An inspection submersible's cast aluminium hull has spare ports that must be closed against the sea at 30 bar, and at 37.5 bar in proof tests. From the port's flat outer face, at least 52 mm across, a smooth 39 mm bore runs 8 mm deep with a lead-in at its mouth, followed by an M36 × 1.5 thread to 19 mm; the port is open to the dry inside, and both of its ends can be reached while the hull is apart. The closure must come out again so that an instrument can take its place, and 100 are needed a year.

Pressure on the 39 mm bore pushes inward with 3 × 1,195 mm² = 3.6 kN, so I want a shoulder to take it and leave the thread only to hold the cap in place. A 48 mm head, 6 mm high, bears on the port's face outside the lead-in at about 7 MPa.

The stem carries a 2 mm O-ring in a groove 35.8 mm across. In the 39 mm bore that leaves 1.6 mm, a squeeze of a fifth. Below it comes a relief and then the M36 × 1.5 thread, which ends at 18 mm, inside the port's depth. The body is solid, so bending is no concern.

Two 4 mm holes for a pin spanner are drilled in the inner end. The hull is open when the cap is fitted, and there the holes stay dry; the outside is a plain, slightly crowned face with a rounded edge. It is turned from 6061 bar and black anodised against seawater.

The part in CadQuery (millimetres):

```python
"""Port cap."""

import cadquery as cq

PORT_BORE = 39
PORT_THREAD = 36
PORT_DEPTH = 19
PORT_GLAND_D = 35.8
PORT_GLAND_Z = -4.5
GLAND_W = 2.65
CAP_D, CAP_H, CAP_DISC_D = 48, 6, 34
CAP_PIN_D = 4
CAP_PIN_PITCH = 22
CAP_PIN_DEPTH = 3.5


def port_stem(way):
    """Half section of the stem that screws into a hull port, from its way out to the shoulder at z = 0."""
    seal, thread, end = PORT_BORE / 2 - 0.03, PORT_THREAD / 2, 1 - PORT_DEPTH
    low, high = PORT_GLAND_Z - GLAND_W / 2, PORT_GLAND_Z + GLAND_W / 2
    return [(way, end), (thread - 1.2, end), (thread, end + 1.2), (thread, -10.5), (thread - 1.1, -10.5), (thread - 1.1, -7.5), (seal - 0.4, -7.5), (seal, -7.1),
            (seal, low), (PORT_GLAND_D / 2, low), (PORT_GLAND_D / 2, high), (seal, high), (seal, 0)]


def pin_hole(d, depth):
    """For a pin spanner: drilled down from z = 0."""
    return (
        cq.Workplane("XZ")
        .polyline([(0, 0), (d / 2, 0), (d / 2, -depth), (0, -depth - 0.3 * d)])
        .close()
        .revolve(360, (0, 0, 0), (0, 1, 0))
    )


head = [(CAP_D / 2, 0), (CAP_D / 2, CAP_H - 2), (CAP_DISC_D / 2 + 0.6, CAP_H - 1), (CAP_DISC_D / 2, CAP_H - 0.4), (6, CAP_H), (0, CAP_H)]
cap = (
    cq.Workplane("XZ")
    .polyline([*port_stem(0), *head])
    .close()
    .revolve(360, (0, 0, 0), (0, 1, 0))
    .edges(cq.selectors.RadiusNthSelector(-1))
    .edges(">Z")
    .fillet(2.5)
)

pin = pin_hole(CAP_PIN_D, CAP_PIN_DEPTH).rotate((0, 0, 0), (1, 0, 0), 180)  # it is turned from inside
for x in (CAP_PIN_PITCH / 2, -CAP_PIN_PITCH / 2):
    cap = cap.cut(pin.translate((x, 0, 1 - PORT_DEPTH)))

result = cap
```
